Inside a slotted module body, this part rides on two ball blocks, takes both ends of the drive belt and carries a load plate outside. 400 a year.

x runs along the travel from the middle; z is height above the body's base.
- Blocks: tops at z 36, each 46.1 long, centres x ±24.05, M3 threads 15 x 28 apart. Rail top z 30.5. An oiled felt stands between them.
- Body: 42 wide inside up to z 44, narrowing to 33 at z 50, opening 19 at z 58.
- Buffers, 15 across, at ±10 sideways, z 37.5, meet its ends.
- Belt ends lie on plates 25 wide, from z 45.5, x 12.5 outward, moving ±2. Each is held down by an M5 at x ±50.5. Clamp bars above reach in to x 14, top z 58. M4 screws at z 64.5 pull them inward.
- Load plate: seat z 69, channel 17 wide, M6 at x ±13, 4 mm dowel in the middle.
- Loads: 650 N sideways at z 79; belt 875 N.
- Oiler 4 x 5, side, z 42.

The carriage must pass from wide blocks to a 19 mm opening, with the belt clamps reaching in under the top. It is milled from 6061-T6 bar and anodised.

A deck 37 mm wide and 109 mm long lies on the blocks. Its ends turn down as 7 mm aprons, 0.7 mm clear of the rail, and give the buffers a plain face.

Between the belt ends stands a post 21 mm long, which leaves each end its 2 mm of take-up. On it sits a neck 16.9 mm wide and 55 mm long. Undercuts 12.9 mm high let the clamp bars in below the neck's overhangs, which hold the M6 and M4 threads. The root is the weak place: 650 N x 21 mm / 1,000 mm³ = 14 MPa.

Ridges 2 mm high guide the belt plates. The M3 heads sit in counterbores in the deck. Drilled ways lead oil from the side to the felt.

The model, in FreeCAD:

```python
"""Carriage. Centred on x and y, at its height in the body."""

import math

import FreeCAD as App
import Part
from FreeCAD import Vector

LEAD_IN = 0.5  # chamfer of the neck's top and of the dowel hole's mouth
PITCH = {3: 0.5, 4: 0.7, 5: 0.8, 6: 1}  # metric coarse threads
CLEAR = {3: 3.4, 4: 4.5, 5: 5.5, 6: 6.6}  # ISO 273 clearance holes
BODY_H = 60
RAIL_Z = 22
OIL_Z = 42
DOWEL_D = 4
DOWEL_GRIP = 0.03
AXIS_Z = 33
BELT_PITCH = 5
BELT_W = 25
BELT_BACK = 1.5
BELT_GAP = 5 * BELT_PITCH  # between the belt's two ends
PULLEY_D = 40.2
RAIL_H = 8.5
BLOCK_L = 46.1
BLOCK_H = 14
BLOCK_HOLES = (15, 28)
BLOCK_SCREW = 3
FELT_T = 2
OILER_D, OILER_L, OILER_GRIP, OIL_WAY_D = 4, 5, 0.03, 2
CARRIAGE_L, CARRIAGE_W, DECK_Z, APRON_T, APRON_GAP = 109, 37, 45.5, 7, 0.7
BLOCK_SCREW_SEAT, BLOCK_COUNTERBORE = 41, 6.5
POST_W, POST_TOP, NECK_L, NECK_PLAY = 31, 57.4, 55, 0.1
UNDERCUT_X, UNDERCUT_TOP, UNDERCUT_R = 38, 58.4, 3
RIDGE_H, RIDGE_PLAY = 2, 0.3  # two ridges guide each toothed plate
BELT_SQUEEZE = 0.1
CLAMP_T = 3.5
LUG_X = (38, 42)
HOLD_SCREW, HOLD_SCREW_L, HOLD_SCREW_X = 5, 20, 50.5  # through slots in clamp, belt and toothed plate into the deck; it bolts the clamp down once the belt is taut
TAKE_UP = 2  # each way at each clamp, from where it stands with the belt at 450 N
TENSION_SCREW, TENSION_SCREW_L, TENSION_Z = 4, 20, 64.5
PLATE_GAP = 2
CHANNEL_W, CHANNEL_DEPTH = 17, 7
PLATE_SCREW = 6
PLATE_SCREW_X = 13
PLATE_DOWEL_L, PLATE_DOWEL_OUT = 12, 4
SIDES = (-1, 1)
BELT_LAND = AXIS_Z + PULLEY_D / 2
BELT_TOP = BELT_LAND + BELT_BACK
BLOCK_X = (BLOCK_L + FELT_T) / 2
CARRIAGE_BOTTOM, APRON_Z = RAIL_Z + BLOCK_H, RAIL_Z + RAIL_H + APRON_GAP
PLATE_BOTTOM = BODY_H + PLATE_GAP
NECK_TOP = PLATE_BOTTOM + CHANNEL_DEPTH
POST_L = BELT_GAP - 2 * TAKE_UP
CLAMP_BOTTOM = BELT_TOP - BELT_SQUEEZE
CLAMP_FACE = CLAMP_BOTTOM + CLAMP_T
BLOCK_THREADS = [(i * BLOCK_HOLES[0] / 2, j * BLOCK_HOLES[1] / 2) for i in SIDES for j in SIDES]
BLOCK_SCREWS = [(end * BLOCK_X + x, y) for end in SIDES for x, y in BLOCK_THREADS]
HOLD_TAP = HOLD_SCREW_L - (CLAMP_FACE - DECK_Z) + 1
TENSION_TAP = TENSION_SCREW_L - (LUG_X[1] - NECK_L / 2) + TAKE_UP + 0.5
PLATE_TAP = NECK_TOP - UNDERCUT_TOP + 1


def tap_drill(thread):
    return round(thread - PITCH[thread], 1)


def drilled_depth(thread, depth):
    """Full-diameter depth of the drilled hole under a thread of that depth."""
    return round(depth + 1.6 * PITCH[thread], 1)


def box(length, width, bottom, top, x=0):
    """A box centred on x and y = 0, from bottom to top."""
    return Part.makeBox(length, width, top - bottom, Vector(x - length / 2, -width / 2, bottom))


def bore(part, at, along, d, depth, mouth=0.0, point=0):
    """Cuts a hole into the part: mouth is its lead-in, point the drill's angle if it ends in a cone."""
    at, along = Vector(*at), Vector(*along)
    part = part.cut(Part.makeCylinder(d / 2, depth, at, along))
    if mouth:
        part = part.cut(Part.makeCone(d / 2 + mouth, d / 2, mouth, at, along))
    if point:
        tip = d / 2 / math.tan(math.radians(point / 2))
        part = part.cut(Part.makeCone(d / 2, 0, tip, at + along * depth, along))
    return part


def tapped(part, at, along, thread, depth, point=118):
    """Cuts a blind thread, with the drilled hole under it."""
    part = bore(part, at, along, tap_drill(thread), drilled_depth(thread, depth), point=point)
    return bore(part, at, along, thread, depth)


def dowel_hole(part, at, along, d, depth):
    """Cuts a reamed hole for a dowel that goes in so far, with the drilled hole under it."""
    part = bore(part, at, along, DOWEL_D - 0.2, depth + 1.5, point=140)
    return bore(part, at, along, d, depth + 0.5, mouth=LEAD_IN)


# deck, post and neck
part = box(CARRIAGE_L, CARRIAGE_W, APRON_Z, DECK_Z)
for length, width, top in ((CARRIAGE_L, POST_W, DECK_Z + RIDGE_H), (NECK_L, POST_W, POST_TOP), (NECK_L, CHANNEL_W - NECK_PLAY, NECK_TOP)):
    part = part.fuse(box(length, width, APRON_Z, top)).removeSplitter()
part = part.makeChamfer(LEAD_IN, [e for e in part.Edges if e.CenterOfMass.z > NECK_TOP - 0.01])

# the blocks' seat, between the aprons
part = part.cut(box(CARRIAGE_L - 2 * APRON_T, CARRIAGE_W, APRON_Z, CARRIAGE_BOTTOM))

# the belt clamps reach in under the neck
for end in SIDES:
    undercut = box(UNDERCUT_X - POST_L / 2, CARRIAGE_W, DECK_Z, UNDERCUT_TOP, end * (POST_L / 2 + UNDERCUT_X) / 2)
    undercut = undercut.makeFillet(UNDERCUT_R, [e for e in undercut.Edges if e.BoundBox.YLength > 1])
    part = part.cut(undercut)
part = part.removeSplitter()

for end in SIDES:
    # the toothed plate's bed
    part = part.cut(box((CARRIAGE_L - NECK_L) / 2, BELT_W + 2 * RIDGE_PLAY, DECK_Z, DECK_Z + RIDGE_H, end * (NECK_L + CARRIAGE_L) / 4)).removeSplitter()
    part = tapped(part, (end * HOLD_SCREW_X, 0, DECK_Z), (0, 0, -1), HOLD_SCREW, HOLD_TAP, point=140)
    part = tapped(part, (end * PLATE_SCREW_X, 0, NECK_TOP), (0, 0, -1), PLATE_SCREW, PLATE_TAP, point=140)
    part = tapped(part, (end * NECK_L / 2, 0, TENSION_Z), (-end, 0, 0), TENSION_SCREW, TENSION_TAP)
for x, y in BLOCK_SCREWS:
    part = bore(part, (x, y, CARRIAGE_BOTTOM), (0, 0, 1), CLEAR[BLOCK_SCREW], BLOCK_SCREW_SEAT - CARRIAGE_BOTTOM)
    part = bore(part, (x, y, BLOCK_SCREW_SEAT), (0, 0, 1), BLOCK_COUNTERBORE, POST_TOP - BLOCK_SCREW_SEAT)
part = dowel_hole(part, (0, 0, NECK_TOP), (0, 0, -1), DOWEL_D - DOWEL_GRIP, PLATE_DOWEL_L - PLATE_DOWEL_OUT)
part = bore(part, (0, CARRIAGE_W / 2, OIL_Z), (0, -1, 0), OILER_D - OILER_GRIP, OILER_L + 1, mouth=0.3, point=118)  # the oil's way to the felt
part = bore(part, (0, CARRIAGE_W / 2, OIL_Z), (0, -1, 0), OIL_WAY_D, CARRIAGE_W / 2 + 1, point=118)
part = bore(part, (0, 0, CARRIAGE_BOTTOM), (0, 0, 1), OIL_WAY_D, OIL_Z - CARRIAGE_BOTTOM, point=118)

result = part.removeSplitter()
Part.show(result)
```
